Left half of a toy dinosaur's skull and neck, 60,000 a year, indoor use. Millimetres: seam y = 0, places as (x forward, z up).

- Torso: the neck turns 20° each way about an axis through (49, 172), leaning 28° forward, in a 24 bore through a 3 thick deck whose top is at that point. A 21.5 x 1.5 rubber ring gives friction. Stop ribs lie under the deck, 12.4 to 15.4 behind the axis.
- Six 1 mm leads pass up the neck.
- Cheek plate: face y = 29, pegs 3 x 3.2 at (72.5, 198.5) and (95, 198.5).
- Eye lens: flange against y = 22, round (112, 221).
- Crown pad: 40 x 15 oval at (100, 237), tab 22 x 20 x 1.5 at x = 96.
- Upper teeth: 1.5 flange, 5 above (120, 190.5), rising 5.5° forward.
- Jaw: pin (97, 184.5), rear wall 8 behind it; stop it 22.5° down.
- Load: 20 N any way at (168, 230).

The half is moulded in ABS with a 2 mm wall and opens sideways from its mould, so its ribs and bosses all run across the seam.

Half of the neck's collar is moulded on. At 23.8 mm it has 0.1 mm a side in the torso's bore, and its groove squeezes the rubber ring by 0.25 mm. A 30 mm flange below the deck keeps the head on, and a 16 mm bore passes the leads.

A sideways push of 20 N, 78 mm from the axis, puts about 90 N on the turn stop, whose mean lever at full turn is 17.3 mm. The lug is therefore 2.8 mm thick and, with the other half, 14 mm wide.

Slotted ribs hold the tooth flange and the crown's tab, which are trapped when the head closes. The jaw's stop is a rib on the throat, backed by another inside the neck. A 1.2 mm tongue along the seam lines up the halves, and four wells take the screw heads.

The model, in FreeCAD:

```python
"""Head left."""

import math

import FreeCAD as App
import Part
from FreeCAD import Vector

WALL = 2.0
DRAFT, LEAST_DRAFT = 1.0, 0.55
SKIN_DRAFT = 2.5
LINE_W, LINE_DEPTH = 0.8, 0.55  # moulded panel lines
MID = 1.3  # ribs and bosses reach this near to the skin
RIB = 1.2
PLAY = 0.15  # a side, round the cheek plate, the upper teeth and the crown pad
BELOW = -1.0  # a half body starts this far behind its seam
LIP, LIP_HIGH = 1.05, 1.2  # the stepped seam: a tongue, this far under the skin, lies in the other half's rebate
NECK, NECK_TILT = (49, 172), 28
JAW_PIN, JAW_SLOPE = (97, 184.5), 17.5
CHEEK_Y = 29
SKULL = [
    (40, 229, 40, 193, 29, 0.5, 0.6, 0.55),
    (62, 240, 62, 191, 32, 0.52, 0.7, 0.6),
    (80, 245, 80, 191, 33, 0.54, 0.8, 0.62),
    (98, 247, 98, 191, 33, 0.56, 0.85, 0.65),
    (114, 245, 114, 190, 32.5, 0.55, 0.88, 0.72),
    (128, 239, 128, 191, 30.5, 0.52, 0.88, 0.77),
    (140, 231, 140, 193, 28.5, 0.54, 0.88, 0.8),
    (150, 230, 150, 194, 27.5, 0.56, 0.88, 0.82),
    (166, 230, 166, 195, 26, 0.58, 0.88, 0.85),
    (187, 232, 187, 196, 25, 0.6, 0.88, 0.86),
]
SKULL_ENDS = (22, 22)
NECK_RINGS = [
    (*NECK, NECK_TILT, [(24.6, 0.8), (25.6, 9), (22, 20)]),
    (50.5, 181, 41, [(27.5, 1), (27.8, 8), (22, 19)]),
    (55, 189, 51, [(30, 1), (29.2, 9), (17, 22)]),
]
CHEEK = [(59, 202), (62, 187), (81, 170.5), (115, 182), (117, 188), (97, 204), (82, 206)]
FAR = 45
SCREW = {"clear": 2.9, "boss": 5.4, "recess": 5.4}
SPIGOT, SCREW_FLOOR = 1.0, 1.6
NECK_GAP, DECK = 0.25, 3
COLLAR_D, COLLAR_BORE, COLLAR_FLANGE = 23.8, 16, 30
NECK_RING, NECK_RING_Z = (21.5, 1.5), -1.55  # friction O-ring: bore, cord
NECK_LUG = (19, 7, 2.8)  # reach, half width, thickness
EYE = [(103, 213.5, 1.5), (113, 211.5, 6), (123.5, 213.5, 1.5), (129, 223, 0.8), (118, 229.5, 6), (103, 231, 6), (96.5, 224, 1)]
EYE_SEAT, EYE_WALL = 22, 1.5
TEMPLE = [(66, 209.5, 5), (93, 210.5, 5), (90, 224, 5), (86, 234.5, 3), (72, 230, 7), (61.5, 218, 6)]
MUZZLE = [(132.5, 211, 4), (143, 206, 7), (170, 204.5, 5), (169, 222, 5), (133, 222, 4)]
LIP_LINE = [(110, 194.5), (128, 198.5), (145, 201), (162, 202), (175.5, 203), (179, 213), (182, 215), (190, 216)]
BROW_LINE = [(94.5, 226), (92.5, 238)]
NOSTRIL, NOSTRIL_Y = (163, 228.6), 7.5  # its floor lies where it is still open to the top of the snout
CROWN = (100, 237)
CROWN_SIZE = (20, 7.5)
HEAD_SCREWS = [(86, 215, 12), (68, 221, 12), (158, 214, 9), (70, 187, 8)]  # the last lies under the cheek plate
CHEEK_PEGS, PEG_D, PEG_LONG, PEG_PLAY = [(72.5, 198.5), (95, 198.5)], 3, 3.2, 0.15
PALATE, PALATE_SLOPE = (120, 190.5), -5.5  # the frame of the upper teeth
PALATE_PLAN = [(62, 6, 4), (56.5, 16.5, 6), (45, 21.5, 6), (20, 24.5, 6), (-1, 26.5, 2)]
PALATE_FLANGE = 5
PALATE_TOP = 6.5
PALATE_RIBS, CROWN_RIBS = [(6, 24), (44, 19.5)], (-11, 4)  # slotted, to hold these two
CROWN_TAB, CROWN_TAB_X = (22, 20, 1.5), 96
JAW_REAR = -8
JAW_REAR_DRAFT = 3
JAW_OPENS = 5
JAW_STOP, JAW_STOP_HALF = (13.8, 16.4), 7  # a rib on the throat: its depths under the jaw's rim, and its half width


def tan(degrees):
    return math.tan(math.radians(degrees))


def polar(centre, radius, degrees):
    return centre[0] + radius * math.cos(math.radians(degrees)), centre[1] + radius * math.sin(math.radians(degrees))


def xz(point, y=0.0):
    return Vector(point[0], y, point[1])


def through(rows, steps):
    """A curve through rows of sizes, steps apart, that never overshoots them; it runs on straight past its ends."""
    rates = [[(v - u) / h for u, v in zip(a, b)] for a, b, h in zip(rows, rows[1:], steps)]
    slopes = [rates[0], *([2 * p * q / (p + q) if p * q > 0 else 0 for p, q in zip(a, b)] for a, b in zip(rates, rates[1:])), rates[-1]]
    places = [sum(steps[:k]) for k in range(len(steps) + 1)]

    def at(s):
        if not 0 <= s <= places[-1]:
            k = 0 if s < 0 else -1
            return [v + p * (s - places[k]) for v, p in zip(rows[k], slopes[k])]
        k = min(sum(p <= s for p in places), len(steps)) - 1
        t, h = (s - places[k]) / steps[k], steps[k]
        return [
            (1 + 2 * t) * (1 - t) ** 2 * a + t * (1 - t) ** 2 * h * p + t * t * (3 - 2 * t) * b + t * t * (t - 1) * h * q
            for a, b, p, q in zip(rows[k], rows[k + 1], slopes[k], slopes[k + 1])
        ]

    return at


def hull(rows, wall, ends):
    """Half of a sculpted body, on the +y side, wall inside its skin. ends: the depth of each dome."""
    steps = [(math.dist(a[:2], b[:2]) + math.dist(a[2:4], b[2:4])) / 2 for a, b in zip(rows, rows[1:])]
    at, length = through(rows, steps), sum(steps)
    first, last = ends[0], length - ends[1]
    count = max(round((last - first) / 8), 6)
    places = [(first + (last - first) * k / count, 0) for k in range(count + 1)]
    for turn in (18, 35, 50, 63, 75, 85):
        sink = math.sin(math.radians(turn))
        places = [(first - (ends[0] - wall) * sink, turn), *places, (last + (ends[1] - wall) * sink, turn)]
    sections = []
    for s, turn in places:
        row, before, after = at(s), at(s - 3), at(s + 3)
        a, b = xz(row[:2]), xz(row[2:4])
        half, full_a, full_b, widest = row[4:]
        way, middle, size = (b - a).normalize(), a + (b - a) * widest, math.cos(math.radians(turn))
        steep = [1 / way.cross((xz(after[i:]) - xz(before[i:])).normalize()).Length for i in (0, 2)]
        a = middle + (a + way * (wall * steep[0]) - middle) * size
        b = middle + (b - way * (wall * steep[1]) - middle) * size
        half = (half - wall * math.hypot(1, (after[4] - before[4]) / 6)) * size
        lean = tan(SKIN_DRAFT) * min(1 / size, 4)

        def side(p, out, full):
            return [
                p - out * (BELOW * lean) + Vector(0, BELOW, 0),
                p - out * (full * half * lean) + Vector(0, full * half, 0),
                middle + (p - middle) * full + Vector(0, half, 0),
            ]

        poles = [*side(a, way * -1, full_a), middle + Vector(0, half, 0), *side(b, way, full_b)[::-1]]
        curve = Part.BSplineCurve()
        curve.buildFromPolesMultsKnots(poles, [4, 1, 1, 1, 4], [0, 1, 2, 3, 4], False, 3)
        sections.append(Part.Wire([curve.toShape(), Part.LineSegment(poles[-1], poles[0]).toShape()]))
    return Part.makeLoft(sections, True, False, False, 8)


def moved_in(corners, by):
    """The corners of an anticlockwise outline whose edges are all moved inward."""
    out = []
    for k, corner in enumerate(corners):
        p, a, b = xz(corner), xz(corners[k - 1]), xz(corners[(k + 1) % len(corners)])
        u, v = (p - a).normalize(), (b - p).normalize()
        along = (u + v).normalize()
        out.append(p + Vector(-along.z, 0, along.x) * (by / u.dot(along)))
    return out


def polygon(points):
    return Part.Face(Part.makePolygon([*points, points[0]]))


def prism(corners, y0, y1):
    """A side outline, drawn straight across from y0 to y1."""
    return polygon([xz(c, y0) for c in corners]).extrude(Vector(0, y1 - y0, 0))


def block(x0, x1, y0, y1, z0, z1):
    return Part.makeBox(x1 - x0, y1 - y0, z1 - z0, Vector(x0, y0, z0))


def turned(at, profile):
    """A round feature about an axis across the robot at (x, z), from a profile of (radius, y)."""
    face = polygon([Vector(at[0], y, at[1] - r) for r, y in profile])
    return face.revolve(xz(at), Vector(0, 1, 0), 360)


def post(at, d, y0, y1, draft=0.6):
    """A round post of diameter d at y0, which widens toward y1 by its draft."""
    return turned(at, [(0, y0), (d / 2, y0), (d / 2 + abs(y1 - y0) * tan(draft), y1), (0, y1)])


def axis_frame(at, tilt):
    """A frame at (x, z) whose z axis leans forward by tilt."""
    return App.Placement(xz(at), App.Rotation(Vector(0, 1, 0), tilt))


def framed(at, tilt, x, z):
    """The place (x, z) of the point x, z of a frame that leans forward by tilt."""
    return polar(polar(at, x, -tilt), z, 90 - tilt)


def on_neck(x, z):
    return framed(NECK, NECK_TILT, x, z)


def spun(at, tilt, profile):
    """A round feature about a leaning axis in the middle plane, from a profile of (radius, height)."""
    shape = polygon([Vector(0, -r, h) for r, h in profile]).revolve(Vector(0, 0, 0), Vector(0, 0, 1), 360)
    return shape.transformed(axis_frame(at, tilt).toMatrix())


def taper(corners, y0, y1, draft=DRAFT):
    """An anticlockwise side outline at y0, which narrows toward y1 by its draft (or widens, if that is negative)."""
    near = [xz(c, y0) for c in corners]
    far = [p + Vector(0, y1, 0) for p in moved_in(corners, abs(y1 - y0) * tan(draft))]
    sides = [polygon([near[k - 1], near[k], far[k], far[k - 1]]) for k in range(len(corners))]
    return Part.Solid(Part.Shell([polygon(near), polygon(far), *sides]))


def rectangle(x0, x1, z0, z1):
    return [(x0, z0), (x1, z0), (x1, z1), (x0, z1)]


def banks(points, width):
    """The two sides of a line of that width through points (x, z)."""
    ways = [(xz(b) - xz(a)).normalize() for a, b in zip(points, points[1:])]
    steps = [
        Vector(-(u + v).z, 0, (u + v).x) * (width / 2 / (1 + u.dot(v)))
        for u, v in zip([ways[0], *ways], [*ways, ways[-1]])
    ]
    return [[(p[0] + side * step.x, p[1] + side * step.z) for p, step in zip(points, steps)] for side in (-1, 1)]


def line(points, y=15):
    """A panel line, straight across the body; it has its width at y, and opens by its draft."""
    right, left = banks(points, LINE_W + 2 * (-3 - y) * tan(LEAST_DRAFT))
    return taper(right + left[::-1], -3, FAR, -LEAST_DRAFT)


def patch(corners, grow=0.0, y0=-3, y1=FAR, draft=0.0):
    """An anticlockwise outline with rounded corners (x, z, rounding), grown all round, from y0 to y1; it narrows toward y1 by its draft."""

    def rim(y, out):
        points, edges = [p + Vector(0, y, 0) for p in moved_in(corners, -out)], []

        def arm(i, j):
            return points[i] + (points[j] - points[i]) * min(corners[i][2] / math.dist(corners[i][:2], corners[j][:2]), 0.45)

        for i in range(len(points)):
            j = (i + 1) % len(points)
            bend = Part.BezierCurve()
            bend.setPoles([arm(i, i - 1), points[i], arm(i, j)])
            edges += [bend.toShape(), Part.LineSegment(arm(i, j), arm(j, i)).toShape()]
        return Part.Wire(edges)

    if draft:
        return Part.makeLoft([rim(y0, grow), rim(y1, grow - abs(y1 - y0) * tan(draft))], True, True)
    return Part.Face(rim(y0, grow)).extrude(Vector(0, y1 - y0, 0))


def both_sides(half):
    """A plan outline (x, y, rounding) from its left half, which runs from front to rear."""
    return [*half, *((x, -y, r) for x, y, r in half[::-1])]


def upright(shape):
    """A feature that was drawn along y, stood up along z."""
    return shape.rotated(Vector(0, 0, 0), Vector(1, 0, 0), 90)


def socket(at, d, mouth, depth):
    """A hole with a lead-in; depth is signed."""
    r, way = d / 2, math.copysign(1, depth)
    return turned(at, [
        (0, mouth - way * 0.1), (r + 0.35, mouth - way * 0.1), (r, mouth + way * 0.3), (r, mouth + depth), (0, mouth + depth),
    ])


def dot(at, y0=-3, d=1.6):
    return post(at, d, y0, FAR, 0)


def rib(a, b, y0, thick=RIB):
    """A rib from a to b, whose free edge is at y0."""
    right, left = banks([a, b], thick)
    return taper(right + left[::-1], y0, FAR, -LEAST_DRAFT)


def engraved(skin, marks, depth=LINE_DEPTH):
    """A skin with its panel lines, dots and shallow panels sunk in."""
    return skin(0.0).cut(marks).fuse(skin(depth))


def inside(bodies, features, start=0.2):
    """Ribs and bosses, ended within the wall from y = start on."""
    beyond = block(-300, 300, start, FAR + 5, -50, 300).cut(bodies)
    # of pieces that start at the same y, the largest is the feature
    return [min(feature.cut(beyond).Solids, key=lambda s: (round(s.BoundBox.YMin, 2), -s.Volume)) for feature in features]


def seam():
    """All that lies behind the seam of a half shell."""
    return block(-300, 300, -FAR, 0, -50, 300)


def lip(hollow, gaps):
    """The tongue along a half shell's seam. hollow gives the bodies that lie so far under the skin."""
    sheet = polygon([xz(p) for p in rectangle(-300, 300, -50, 300)])
    outer, inner = LIP, WALL - 0.05
    band = sheet.cut(hollow(inner)).cut(sheet.cut(hollow(outer)).Faces).cut(gaps)
    return [face.extrude(Vector(0, -LIP_HIGH, 0)) for face in band.Faces if face.Area > 2]


def screw_tube(place, screw):
    return post(place, screw["recess"] + 2.6, -place[2], FAR)


def screw_recess(place, screw):
    """The head's well, the clearance hole and the socket for the other half's boss."""
    y, r, clear, socket = -place[2], screw["recess"] / 2, screw["clear"] / 2, screw["boss"] / 2 + 0.1
    seat = y + SPIGOT + SCREW_FLOOR
    return turned(place, [
        (0, y - 1), (socket + 0.2, y - 1), (socket + 0.2, y), (socket, y + 0.3), (socket, y + SPIGOT), (clear, y + SPIGOT),
        (clear, seat), (r, seat), (r + (FAR - seat) * tan(0.6), FAR), (0, FAR),
    ])


def skull_skin(wall=0.0):
    return hull(SKULL, wall, SKULL_ENDS)


def neck_rings(wall=0.0):
    rings = []
    for k, (x, z, tilt, ((r0, h0), (r1, h1), (r2, h2))) in enumerate(NECK_RINGS):
        if k == 0:
            foot = [(0, h0 - 3), (r0 - wall - 0.3, h0 - 3)]
        else:
            foot = [
                (0, h0 - 3 + wall), (r0 - wall - 5, h0 - 2 + wall), (r0 - wall - 0.6, h0 + 0.7 * wall), (r0 - wall, h0 + 1 + wall),
            ]
        rings.append(spun((x, z), tilt, [*foot, (r1 - wall, h1), (r2 - wall, h2 - wall), (0, h2 + 3 - wall)]))
    over_deck = taper([on_neck(*p) for p in rectangle(-50, 50, NECK_GAP + wall, 80)], -2, FAR)
    return [ring.common(over_deck) for ring in rings]


PALATE_FRAME = axis_frame(PALATE, PALATE_SLOPE)


def palate_plate(grow, z0, z1):
    """The plan of the upper teeth, grown all round, from z0 to z1 of their frame."""
    return upright(patch(both_sides(PALATE_PLAN), grow, z0, z1)).transformed(PALATE_FRAME.toMatrix())


def cheek_seat(wall=0.0):
    return taper([(p.x, p.z) for p in moved_in(CHEEK, -PLAY - wall)], CHEEK_Y - wall, FAR, -DRAFT)


def head_hollow(wall):
    r = COLLAR_BORE / 2 + WALL - wall
    throat = spun(NECK, NECK_TILT, [(0, -11), (r, -8), (r, 5), (0, 5)])
    return [skull_skin(wall).fuse(neck_rings(wall)).cut(cheek_seat(wall)), throat]


def crown_plug(grow, z0, z1):
    rim = Part.Ellipse(Vector(CROWN[0], 0, z0), CROWN_SIZE[0] + grow, CROWN_SIZE[1] + grow)
    return Part.Face(Part.Wire([rim.toShape()])).extrude(Vector(0, 0, z1 - z0))


def head_notches(grow=0.0):
    """Openings across the seam, for the upper teeth and the crown pad."""
    return [palate_plate(PLAY + grow, -5, PALATE_FLANGE), crown_plug(PLAY + grow, CROWN[1], CROWN[1] + 15)]


def collar():
    """The neck's journal, with the groove of its friction ring, its flange and its stop lug."""
    r, groove, flange, under = COLLAR_D / 2, NECK_RING[0] / 2, COLLAR_FLANGE / 2, -DECK - 0.3
    tube = spun(NECK, NECK_TILT, [
        (0, 1.5), (r, 1.5), *((x, NECK_RING_Z + z) for x, z in ((r, 1.05), (groove, 0.85), (groove, -0.85), (r, -1.05))), (r, under),
        (flange, under - 0.35), (flange, under - 2), (0, under - 3.8),
    ])
    return [tube, taper([on_neck(*p) for p in rectangle(-NECK_LUG[0], -r, under - 0.4 - NECK_LUG[2], under - 0.4)], -2, NECK_LUG[1])]


def jaw_stop():
    """The back of the open jaw lies against this rib. The shut jaw stops on the teeth."""
    high, low = JAW_STOP

    def face(depth):
        return JAW_REAR + depth * tan(JAW_REAR_DRAFT) - 0.02, -depth

    corners = [(JAW_REAR - 6, -low), face(low), face(high), (JAW_REAR - 6, -high)]
    return taper([framed(JAW_PIN, JAW_SLOPE + JAW_OPENS, *p) for p in corners], -0.5, JAW_STOP_HALF, LEAST_DRAFT)


def throat_rib():
    """Backs the jaw's stop, inside the neck."""
    return rib(*(framed(JAW_PIN, JAW_SLOPE + JAW_OPENS, JAW_REAR - back, -sum(JAW_STOP) / 2) for back in (0, 14)), 0, 1.6)


def head_blank(room):
    """The half shell without its screws and lip; room is the hollow that ribs and bosses end in."""
    marks = [patch(TEMPLE), patch(MUZZLE), line(LIP_LINE, 22), line(BROW_LINE, 28), dot(NOSTRIL, NOSTRIL_Y)]
    palate_ribs = [rib(framed(PALATE, PALATE_SLOPE, u, 2), framed(PALATE, PALATE_SLOPE, u, 9.5), y) for u, y in PALATE_RIBS]
    crown_ribs = [rib((CROWN[0] + u, CROWN[1] - 3.2), (CROWN[0] + u, CROWN[1] + 14), CROWN_SIZE[1] + 0.6, 1.4) for u in CROWN_RIBS]
    long, wide, thick = (size + 0.16 for size in CROWN_TAB)
    slots = [
        palate_plate(1.1, PALATE_FLANGE - 0.08, PALATE_TOP + 0.08),
        Part.makeBox(long, wide, thick, Vector(CROWN_TAB_X - long / 2, -wide / 2, CROWN[1] - thick / 2)),
    ]
    head = engraved(skull_skin, marks)
    head = head.fuse([*neck_rings(), *collar(), jaw_stop()])
    head = head.cut([cheek_seat(), *head_hollow(WALL), seam()])
    ribs = [r.cut(slots[0]) for r in palate_ribs] + [r.cut(slots[1]) for r in crown_ribs]
    head = head.fuse(inside(room, [
        *ribs, patch(EYE, EYE_WALL, EYE_SEAT, FAR, -LEAST_DRAFT),
        *(post(at, PEG_D + 2.6, CHEEK_Y - PEG_LONG - 0.6, FAR) for at in CHEEK_PEGS),
    ]))
    head = head.fuse(inside(room, [throat_rib()], -0.5))
    head = head.cut([*head_notches(), patch(EYE, 0.2, EYE_SEAT - 1, FAR, DRAFT)])
    return head.cut([socket(at, PEG_D + PEG_PLAY, CHEEK_Y, -PEG_LONG - 1) for at in CHEEK_PEGS])


def head_lip():
    short = 0.3
    journal = prism([on_neck(*p) for p in rectangle(-40, 40, -30, 3.5 + short)], -5, 5)
    return lip(lambda wall: [skull_skin(wall), *neck_rings(wall)], [journal, *head_notches(1.5 + short)])


room = head_hollow(MID)
bosses = [screw_tube(p, SCREW) for p in HEAD_SCREWS]
holes = [screw_recess(p, SCREW) for p in HEAD_SCREWS]
head = head_blank(room)
head = head.fuse(inside(room, bosses))
head = head.cut(holes)
head = head.fuse(head_lip())

result = head.removeSplitter()
Part.show(result)
```
